This is the central structure of a small quadcopter, and 30,000 are needed a year. Measured from the centre of the craft's floor, it holds twelve upright cells, 21.2 mm in diameter, whose lower ends stand 21.1 mm up at x ±11.3 in six rows 23.4 mm apart; they are connected from below, where a circuit board with its top at 13.7 mm must stay dry in rain. Four hollow arms of 26 mm bore meet its sides at x ±24.2, y ±23.4 and height 25, swept 40° toward nose and tail; each brings 20 N of upward thrust, 117 mm out along the arm, and must come off with hand tools. A cover closes it 10 mm above the floor, a cap is tied down at x 0, y 0 and ±46.8, and a camera unit with two 4.1 mm bores, 24 mm apart at height 25, fits on the nose.

Thrust on four long arms asks for stiffness, and the shape is too intricate to machine in this number, so I mould it in PA6-GF30. A 1.5 mm deck carries the cells in sockets 2 mm deep. Adhesive beds them and seals the 7.4 mm holes through which they are welded. Six side drains empty the pocket.

The rows leave 2.2 mm between cells. A bulkhead 1.9 mm thick fits there at y ±23.4 and joins opposite arm roots: 20 N x 103 mm over about 1.75 x 20.7 mm gives 16 MPa. Each arm slides onto a cross-shaped spigot 26.5 mm long, with a hexagonal hole for a brass insert. The 8 mm boss round it runs into the 2.4 mm web with 6 mm blends, so there is no notch.

Shell and spigots are drafted both ways from height 25, where the mould parts. Two tapered pegs and two hooks on the nose take the camera unit.

CAD program (FreeCAD, mm):

```python
"""Body."""

import math
import FreeCAD as App
import Part
from FreeCAD import Vector

DRAFT, SHELL_DRAFT = 0.5, 0.65
SLOPE = math.tan(math.radians(DRAFT))
PITCH = 22.6
PAIRS, PITCH_Y = 6, 23.4
ROW_X = PITCH / 2
END_Y = PITCH_Y * (PAIRS - 1) / 2
PAIR_Y = [k * PITCH_Y - END_Y for k in range(PAIRS)]
GAP_Y = [y + PITCH_Y / 2 for y in PAIR_Y[:-1]]
LINK_T = 0.5
TERMINAL_X = 7
TERMINAL_Y = GAP_Y[-1]
BUSH_FLANGE = 1
TIE_D = 5
TIE_Y = GAP_Y[::2]
SEAM_Z = 10
BOARD_Z, BOARD_T = 12.5, 1.2
DECK_Z, DECK_T, SILL = 19.6, 1.5, 2  # the deck that carries the cells, and the depth of their sockets in it
ARM_Z = 25
BODY_TOP = 40.3
BOARD_TOP = BOARD_Z + BOARD_T
FOOT_Z = BOARD_TOP + BUSH_FLANGE
DECK_TOP = DECK_Z + DECK_T
SILL_Z = DECK_TOP + SILL
BODY_R = 12.4
POCKET_R, BAY_R = 10.9, 10.9  # round the cells, which may be 21.3 across, and round the board
BODY_X, BODY_Y = ROW_X + BODY_R, END_Y + BODY_R
SOCKET_R, WELD_HOLE, LEAD_IN = 10.7, 7.4, 0.4  # each cell is bedded in adhesive, which seals the hole under it
FLUTE_R, FLUTE_BORE, FLUTE_OUT = 3.2, 2, 8.5  # hollow ribs that stand between neighbouring cells
SLOT_W, SLOT_LENGTH, SLOT_FLARE = 4.4, 8, 0.8
SEAT_X, SEAT_Y = 24.2, 50
M3_NUT_AF, M3_NUT_H, NUT_PLAY = 5.5, 2.4, 0.3
M3_CLEAR = 3.4
TAPPING_PILOT = 1.8
SCALLOP_X = 19.8
SCALLOP_Y = END_Y + 3.4
MOUNT_X = 18
MOUNT_Y = TERMINAL_Y
MOUNT_HOLE = 3.7
BOARD_PLAY = 0.3
BULKHEAD_T, HAUNCH_T = 1.9, 3.4  # the cross walls that join opposite arm roots
CHIMNEY_R, CHIMNEY_BORE, CHIMNEY_OFF, CHIMNEY_TOP = 2.9, 1.7, 2.9, 30  # they lead the sensing leads through the deck, above any water
DRAIN_W, DRAIN_H, DRAIN_Y = 3, 1.9, 50.6  # clear of the arms' roots
NOTCH_Y = 15.6
NOTCH_W = 11
LEDGE_X, LEDGE_T = 20.3, 2  # they back the board against the thermal pad
TONGUE_X = 15.6
SOCKET_X = -8.3
SOCKET_H = 4.6
PIN_PITCH = 1.27
SOCKET_MARGIN = 3.4
LAMP_X = 6
LAMP_W = 3.2
LAMP_H = 1.6
SWEEP = 40
ROOT_Y = PITCH_Y
COS, TAN = (f(math.radians(SWEEP)) for f in (math.cos, math.tan))
ROOT_R, TUBE_TAPER, TUBE_WALL = 14.85, 0.031, 1.7
INSERT_AF = 4
INSERT_LENGTH = 25
INSERT_GRIP = 0.08
FLAT_Z = INSERT_LENGTH / 2 + 0.05  # flats that key the tube on its spigot, line to line: it springs oval, or its screws draw it down
SPIGOT_LENGTH, SPIGOT_T, SPIGOT_BOSS, SPIGOT_BLEND = 26, 2.4, 8, 6  # the insert's boss runs into the web without a notch
ARM_SCREW_X = 27
ARM_SCREW_S = (ARM_SCREW_X - SEAT_X) / COS
POD_W = 36
POD_GAP = 0.3  # from the nose: the overtravel by which the barbs click in, after which two foam pads hold them against the hooks
LATCH_W = 10
BARB = 1
BARB_Z = 3
HOOK_H, HOOK_T, HOOK_REACH, HOOK_PLAY = 12, 1.8, 6, 0.2
PEG_X = 12
PEG_D = 4
PEG_LENGTH = 10.5
PEG_TIP = 2.5
CUSHION_X = 10.5
CUSHION_Y = 7.8
CUSHION_W = 8
LAND = 0.7
CHIMNEY_Y = ROOT_Y - CHIMNEY_OFF
CORNERS = {"front right": (1, 1), "front left": (-1, 1), "rear left": (-1, -1), "rear right": (1, -1)}
X, Y, Z = Vector(1, 0, 0), Vector(0, 1, 0), Vector(0, 0, 1)
TURNOVERS = [App.Rotation(), App.Rotation(Y, 180), App.Rotation(Z, 180), App.Rotation(X, 180)]  # one arm serves all four corners
ROOTS = [App.Placement(Vector(0, 0, ARM_Z), turn) * App.Placement(Vector(SEAT_X, ROOT_Y, 0), App.Rotation(Z, SWEEP)) for turn in TURNOVERS]
BODY_FLUTES = [App.Placement(Vector(side * ROW_X, y, 0), App.Rotation(Z, 90 - 90 * side)) for side in (1, -1) for y in TIE_Y]
END_FLUTES = [App.Placement(Vector(0, side * END_Y, 0), App.Rotation(Z, 90 * side)) for side in (1, -1)]


def four(x, y):
    return [(sx * x, sy * y) for sx, sy in CORNERS.values()]


TERMINALS, MOUNTS = four(TERMINAL_X, TERMINAL_Y), four(MOUNT_X, MOUNT_Y)


def line(a, b):
    return Part.LineSegment(a, b).toShape()


def arc(a, b, c):
    return Part.Arc(a, b, c).toShape()


def polygon(points):
    """A closed wire through the points."""
    return Part.makePolygon(points + points[:1])


def prism(points, along):
    return Part.Face(polygon(points)).extrude(along)


def loft(start, end):
    """A ruled solid between two wires."""
    return Part.makeLoft([start, end], True, True)


def normals(points):
    """The outward normal of each side of a counterclockwise polygon."""
    return [Vector(y1 - y0, x0 - x1, 0).normalize() for (x0, y0), (x1, y1) in zip(points, points[1:] + points[:1])]


def tapered(points, z, height, taper=DRAFT):
    """A drafted prism on a counterclockwise polygon at z; it runs down if height is negative."""
    inset = abs(height) * math.tan(math.radians(taper))
    sides = normals(points)
    start, end = [], []
    for i, (x, y) in enumerate(points):
        a, b = sides[i - 1], sides[i]
        start.append(Vector(x, y, z))
        end.append(Vector(x, y, z + height) - (a + b) * (inset / (1 + a.dot(b))))
    return loft(polygon(start), polygon(end))


def rectangle(x0, y0, x1, y1):
    return [(x0, y0), (x1, y0), (x1, y1), (x0, y1)]


def hexagon(x, y, flat, turn=0):
    """Corners of a hexagon, flat being the distance from its centre to a side."""
    r = flat / math.cos(math.radians(30))
    angles = [math.radians(turn + 60 * k) for k in range(6)]
    return [(x + r * math.cos(a), y + r * math.sin(a)) for a in angles]


def rounded(centres, z, radius):
    """The outline at that radius round a counterclockwise polygon of centres."""
    sides = normals(centres)
    points = [Vector(x, y, z) for x, y in centres]
    edges = []
    for i, centre in enumerate(points):
        a, b = sides[i - 1], sides[i]
        following = points[(i + 1) % len(points)]
        middle = (a + b).normalize()
        edges.append(arc(centre + a * radius, centre + middle * radius, centre + b * radius))
        edges.append(line(centre + b * radius, following + b * radius))
    return Part.Wire(edges)


def plan(z, radius):
    """The outline round the pack, at that radius from the corner cells' axes."""
    return rounded(four(ROW_X, END_Y), z, radius)


def u_shape(radius, legs, z):
    """A half round about the origin, with legs toward +x."""
    a, b = Vector(0, -radius, z), Vector(legs, -radius, z)
    c, d = Vector(legs, radius, z), Vector(0, radius, z)
    return Part.Wire([line(a, b), line(b, c), line(c, d), arc(d, Vector(-radius, 0, z), a)])


def flutes(places, z, radius, reach, height):
    """A U between each two outer cells, open toward the wall."""
    inset, legs = abs(height) * SLOPE, reach - FLUTE_OUT
    flute = loft(u_shape(radius, legs, z), u_shape(radius - inset, legs - inset, z + height))
    flute = flute.translated(Vector(FLUTE_OUT, 0, 0))
    return [flute.transformed(place.toMatrix()) for place in places + END_FLUTES]


def wall_slot(place, rim, way):
    """The flared slot that opens a flute at the rim; way is 1 if it runs up from there."""
    half, x = SLOT_W / 2, POCKET_R - 0.1
    side = [(half + SLOT_FLARE, rim - way), (half + SLOT_FLARE, rim), (half + 0.1, rim + way * 1.8), (half, rim + way * (SLOT_LENGTH - half))]
    points = [Vector(x, u, v) for u, v in [(-u, v) for u, v in side[::-1]] + side]
    end = arc(points[-1], Vector(x, 0, rim + way * SLOT_LENGTH), points[0])
    slot = Part.Face(Part.Wire(Part.makePolygon(points).Edges + [end])).extrude(Vector(3, 0, 0))
    return slot.transformed(place.toMatrix())


def socket_width(columns):
    return columns * PIN_PITCH + SOCKET_MARGIN


def bore_radius(s):
    """Inside the arm's tube, s along it from the root."""
    return ROOT_R - TUBE_WALL - TUBE_TAPER * s


def web(tail, tip, z, inset):
    """The spigot's upright web with its boss, blended, and drawn in by inset."""
    t, boss, blend = SPIGOT_T / 2 - inset, SPIGOT_BOSS / 2 - inset, SPIGOT_BLEND + inset
    tail, tip = tail + inset, tip - inset
    reach, rise = SPIGOT_BOSS / 2 + SPIGOT_BLEND, SPIGOT_T / 2 + SPIGOT_BLEND
    run = math.sqrt(reach ** 2 - rise ** 2)
    middle = Vector(-run / reach, -rise / reach - 1, 0).normalize() * blend

    def corner(sx, sy):
        """Where a blend leaves the web, its middle, and where it meets the boss."""
        places = (run, t), (run + middle.x, rise + middle.y), (run * boss / reach, rise * boss / reach)
        return [Vector(ARM_SCREW_S + sx * x, sy * y, z) for x, y in places]

    a, b, c, d = corner(-1, -1), corner(1, -1), corner(1, 1), corner(-1, 1)
    p, q, r, s = Vector(tail, -t, z), Vector(tip, -t, z), Vector(tip, t, z), Vector(tail, t, z)
    return Part.Wire([
        line(p, a[0]), arc(*a), arc(a[2], Vector(ARM_SCREW_S, -boss, z), b[2]), arc(*b[::-1]), line(b[0], q),
        line(q, r),
        line(r, c[0]), arc(*c), arc(c[2], Vector(ARM_SCREW_S, boss, z), d[2]), arc(*d[::-1]), line(d[0], s),
        line(s, p),
    ])


def spigot():
    """The cross that an arm slides onto: x along the arm, from the middle of its root."""
    tip, back, tail, play = SPIGOT_LENGTH, -1.3, -4, 0.15
    upper = loft(web(tail, tip, 0, 0), web(tail, tip, ROOT_R, ROOT_R * SLOPE))
    cross = upper.fuse(upper.mirror(Vector(0, 0, 0), Z))
    top = [(tail - 1, FLAT_Z - SLOPE * (tail - 1)), (tip - 3, FLAT_Z - SLOPE * (tip - 3)), (tip + 1, FLAT_Z - 2)]
    side = [(s, -z) for s, z in top] + top[::-1]
    cross = cross.common(prism([Vector(s, -SPIGOT_BOSS, z) for s, z in side], Vector(0, 2 * SPIGOT_BOSS, 0)))
    # the boss's shoulders clear the tube's bore beside its flats
    cross = cross.common(Part.makeCylinder(bore_radius(ARM_SCREW_S + SPIGOT_BOSS / 2), 3 * tip, Vector(-1.5 * tip, 0, 0), X))
    heel = bore_radius(0) * TAN
    wide = bore_radius(tip - 2) - play
    level_web = [(back - heel, play - bore_radius(back - heel)), (tip - 2, -wide), (tip + 0.5, 2.5 / TAN - wide),
                 (tip + 0.5, wide - 2.5 / TAN), (tip - 2, wide), (back + heel, bore_radius(back + heel) - play)]
    cross = cross.fuse(prism([Vector(x, y, -SPIGOT_T / 2) for x, y in level_web], Vector(0, 0, SPIGOT_T)))
    # the insert's hole grips it at its waist, and opens toward both ends
    for way in (1, -1):
        for z, across, taper in ((0, INSERT_AF - INSERT_GRIP, DRAFT), (FLAT_Z - 0.6, INSERT_AF, 25)):
            cross = cross.cut(tapered(hexagon(ARM_SCREW_S, 0, across / 2), way * z, way * (FLAT_Z - z), -taper))
    return cross.removeSplitter()


def drains(reach):
    """The three drains of the cells' pocket through the right side, as far out as reach."""
    start = ROW_X + FLUTE_OUT - FLUTE_R - 0.5
    middle = SILL_Z - 0.3 + DRAIN_H / 2
    ways = []
    for y in (-DRAIN_Y, 0, DRAIN_Y):
        ends = []
        for x in (start, reach):
            w, h = DRAIN_W / 2 + (x - start) * SLOPE, DRAIN_H / 2 + (x - start) * SLOPE
            ends.append(polygon([Vector(x, y + u, middle + v) for u, v in rectangle(-w, -h, w, h)]))
        ways.append(loft(*ends))
    return ways


def rim_lead_in(z, radius, way):
    """The chamfer round the mouth of a pocket that runs that way from z."""
    depth = 3 * LEAD_IN
    return loft(plan(z, radius + LEAD_IN), plan(z + way * depth, radius + LEAD_IN - depth * math.tan(math.radians(30))))


def peg():
    """Along y from the camera module's rim; it tapers as the bore that it enters."""
    r, shoulder = PEG_D / 2, PEG_LENGTH - PEG_TIP
    points = [(0, 0), (r + 0.6, 0), (r + 0.6, LAND - POD_GAP - 0.1), (r, LAND + 0.2), (r - shoulder * SLOPE, shoulder), (r - 1.3, PEG_LENGTH), (0, PEG_LENGTH)]
    return Part.Face(polygon([Vector(x, y, 0) for x, y in points])).revolve(Vector(0, 0, 0), Y, 360)


def both_sides(shapes):
    """The shapes and their mirror images across the body."""
    return shapes + [shape.mirror(Vector(0, 0, 0), X) for shape in shapes]


def both_ways(shapes):
    """The shapes and their mirror images about the arms' middle plane."""
    return shapes + [shape.mirror(Vector(0, 0, ARM_Z), Z) for shape in shapes]


# shell, drafted both ways from the arms' middle plane, with a seat for the arms on each side
shell = []
seats = [(SEAT_X, -SEAT_Y), (SEAT_X, SEAT_Y), (BODY_X - 1, SEAT_Y + 5), (1 - BODY_X, SEAT_Y + 5),
         (-SEAT_X, SEAT_Y), (-SEAT_X, -SEAT_Y), (1 - BODY_X, -SEAT_Y - 5), (BODY_X - 1, -SEAT_Y - 5)]
for way, height in ((1, BODY_TOP - ARM_Z), (-1, ARM_Z - SEAM_Z)):
    shell.append(loft(plan(ARM_Z, BODY_R), plan(ARM_Z + way * height, BODY_R - height * math.tan(math.radians(SHELL_DRAFT)))))
    shell.append(tapered(seats, ARM_Z, way * height))
body = shell[0].fuse(shell[1:]).removeSplitter()
arm_spigot = spigot()
body = body.fuse([arm_spigot.transformed(root.toMatrix()) for root in ROOTS])

# hooks for the camera module's latches, lands for its cushions, and the pegs that locate it
lip, inner, catch = POD_W / 2 + HOOK_PLAY, POD_W / 2 + BARB + HOOK_PLAY, BODY_Y + POD_GAP + BARB_Z
hook = tapered([(inner - 1.5, BODY_Y - 5), (inner + HOOK_T, BODY_Y - 6), (inner + HOOK_T, BODY_Y + HOOK_REACH), (inner + 0.5, BODY_Y + HOOK_REACH),
                (inner, catch + 1), (inner, BODY_Y - 1), (inner - 1.5, BODY_Y - 2.5)], ARM_Z, HOOK_H / 2)
body = body.fuse(both_sides(both_ways([hook])))
barb = [(lip, catch), (inner + 1, catch), (inner + 1, BODY_Y + HOOK_REACH - 0.2), (inner + 0.3, BODY_Y + HOOK_REACH - 0.2), (lip, catch + 0.6)]
body = body.fuse(both_sides([prism([Vector(x, y, ARM_Z - LATCH_W / 2) for x, y in barb], Vector(0, 0, LATCH_W))]))
half = (CUSHION_W + 0.6) / 2
land = tapered(rectangle(CUSHION_X - half, BODY_Y - 2 * LAND, CUSHION_X + half, BODY_Y + LAND), ARM_Z, CUSHION_Y + CUSHION_W / 2 + 0.2)
body = body.fuse(both_sides(both_ways([land])))
body = body.fuse([peg().translated(Vector(way * PEG_X, BODY_Y + POD_GAP, ARM_Z)) for way in (1, -1)])
body = body.removeSplitter()

# the cells' pocket above the deck, the board's bay below it
depth = BODY_TOP - SILL_Z
body = body.cut(loft(plan(BODY_TOP, POCKET_R + depth * SLOPE), plan(SILL_Z, POCKET_R)))
body = body.cut(rim_lead_in(BODY_TOP, POCKET_R + depth * SLOPE, -1))
body = body.cut(loft(plan(SEAM_Z, BAY_R), plan(DECK_Z, BAY_R - (DECK_Z - SEAM_Z) * SLOPE)))
body = body.fuse(flutes(BODY_FLUTES, SILL_Z, FLUTE_R, POCKET_R + 0.9, depth))
body = body.cut(flutes(BODY_FLUTES, BODY_TOP, FLUTE_BORE, POCKET_R + 0.1, -depth))
for place in END_FLUTES + [flute for flute in BODY_FLUTES if abs(flute.Base.y) > ROOT_Y]:  # between the arms the wall is a beam, and stays whole
    body = body.cut(wall_slot(place, BODY_TOP, -1))

# a bulkhead between each two opposite arm roots, with a chimney beside it
wall = ROW_X + POCKET_R
half = [(wall + 1, HAUNCH_T / 2 + 2.4), (wall - 1.4, HAUNCH_T / 2), (ROW_X + 2, BULKHEAD_T / 2)]
half += [(-x, y) for x, y in half[::-1]]
bulkhead = tapered(half + [(x, -y) for x, y in half[::-1]], SILL_Z, depth)
body = body.fuse([bulkhead.translated(Vector(0, y, 0)) for y in (ROOT_Y, -ROOT_Y)])
chimneys = [Vector(0, CHIMNEY_Y, DECK_Z), Vector(0, -CHIMNEY_Y, DECK_Z)]
body = body.fuse([Part.makeCone(CHIMNEY_R + 0.1, CHIMNEY_R, CHIMNEY_TOP - DECK_Z, p) for p in chimneys])
body = body.cut([Part.makeCone(CHIMNEY_BORE + 0.1, CHIMNEY_BORE, CHIMNEY_TOP - DECK_Z, p) for p in chimneys])
body = body.removeSplitter()

# sockets for cells and ties, and the holes through which the cells are welded
cells = [(x, y) for x in (-ROW_X, ROW_X) for y in PAIR_Y]
body = body.cut([Part.makeCone(SOCKET_R, SOCKET_R + 0.04, SILL, Vector(x, y, DECK_TOP)) for x, y in cells])
body = body.cut([Part.makeCylinder(WELD_HOLE / 2, DECK_T, Vector(x, y, DECK_Z)) for x, y in cells])
body = body.cut([Part.makeCone(TIE_D / 2 + 0.1, TIE_D / 2 + 0.4, SILL, Vector(0, y, DECK_TOP)) for y in TIE_Y])
body = body.cut([Part.makeCylinder(M3_CLEAR / 2, DECK_T, Vector(0, y, DECK_Z)) for y in TIE_Y])
body = body.cut(both_sides(drains(SEAT_X + 1)))

# bosses for the cover's and the board's screws; the board's end in pilots
for places, foot in ((four(SCALLOP_X, SCALLOP_Y), SEAM_Z), (MOUNTS, BOARD_TOP)):
    body = body.fuse([Part.makeCone(2.6, 2.7, DECK_Z - foot, Vector(x, y, foot)) for x, y in places])
pilot_z = BOARD_Z + 0.2
body = body.fuse([Part.makeCylinder(MOUNT_HOLE / 2 - 0.05, BOARD_T, Vector(x, y, pilot_z + 0.4)) for x, y in MOUNTS])
body = body.fuse([Part.makeCone(MOUNT_HOLE / 2 - 0.3, MOUNT_HOLE / 2 - 0.05, 0.4, Vector(x, y, pilot_z)) for x, y in MOUNTS])
screws = [Vector(x, y, SEAM_Z) for x, y in four(SCALLOP_X, SCALLOP_Y)] + [Vector(x, y, pilot_z) for x, y in MOUNTS]
body = body.cut([Part.makeCone(TAPPING_PILOT / 2 + 0.02, TAPPING_PILOT / 2 - 0.07, 8.5, p) for p in screws])
body = body.cut([Part.makeCone(TAPPING_PILOT / 2 + 0.2, TAPPING_PILOT / 2, 0.3, p) for p in screws])

# pockets for the terminals' nuts, and the ledges over the board's edges
seat, half = FOOT_Z + LINK_T + 0.1, (M3_NUT_AF + NUT_PLAY) / 2
bosses = []
for x, y in TERMINALS:
    centres = hexagon(x, y, half + 1.1 - 2, 30)
    bosses.append(loft(rounded(centres, DECK_Z, 2), rounded(centres, seat, 2 - (DECK_Z - seat) * SLOPE)))
body = body.fuse(bosses)
body = body.cut([tapered(hexagon(x, y, half, 30), seat, M3_NUT_H + 0.1) for x, y in TERMINALS])
body = body.cut([Part.makeCone(M3_CLEAR / 2 + 0.05, M3_CLEAR / 2, DECK_TOP - 0.5 - seat, Vector(x, y, seat)) for x, y in TERMINALS])
ledges = [tapered(rectangle(LEDGE_X, y - LEDGE_T / 2, LEDGE_X + 2.4, y + LEDGE_T / 2), DECK_Z, BOARD_TOP - DECK_Z) for y in (-ROOT_Y, 0, ROOT_Y)]
body = body.fuse(both_sides(ledges))
body = body.removeSplitter()

# notches for the motor leads
notches = []
for y in (NOTCH_Y, -NOTCH_Y):
    points = [(-NOTCH_W / 2, SEAM_Z), (NOTCH_W / 2, SEAM_Z), (NOTCH_W / 2 - 0.1, DECK_Z), (0.1 - NOTCH_W / 2, DECK_Z)]
    notch = prism([Vector(wall - 1, y + u, v) for u, v in points], Vector(SEAT_X - wall + 1.5, 0, 0))
    upper_edges = [e for e in notch.Edges if e.BoundBox.XLength > 1 and e.CenterOfMass.z > DECK_Z - 0.01]
    notches.append(notch.makeFillet(1.2, upper_edges))
body = body.cut(both_sides(notches))

# tail: notches for the board's tongue, the upper socket and the lamp
half, top = socket_width(6) / 2 + 0.3, BOARD_TOP + SOCKET_H + 0.3
for x, w, z0, z1 in ((0, TONGUE_X + 0.3, SEAM_Z, BOARD_TOP + BOARD_PLAY), (SOCKET_X, half, BOARD_Z, top), (LAMP_X, LAMP_W / 2 + BOARD_PLAY, BOARD_Z, BOARD_TOP + LAMP_H + BOARD_PLAY)):
    points = [(x - w - 0.1, z0), (x + w + 0.1, z0), (x + w, z1), (x - w, z1)]
    body = body.cut(prism([Vector(u, 3.5 - BODY_Y, v) for u, v in points], Vector(0, -4, 0)))

# nose: notch for the camera module's socket
points = [(-half - 0.15, SEAM_Z), (half + 0.15, SEAM_Z), (half, top), (-half, top)]
body = body.cut(prism([Vector(u, BODY_Y - 3, v) for u, v in points], Vector(0, 4, 0)))

result = body.removeSplitter()
Part.show(result)
```
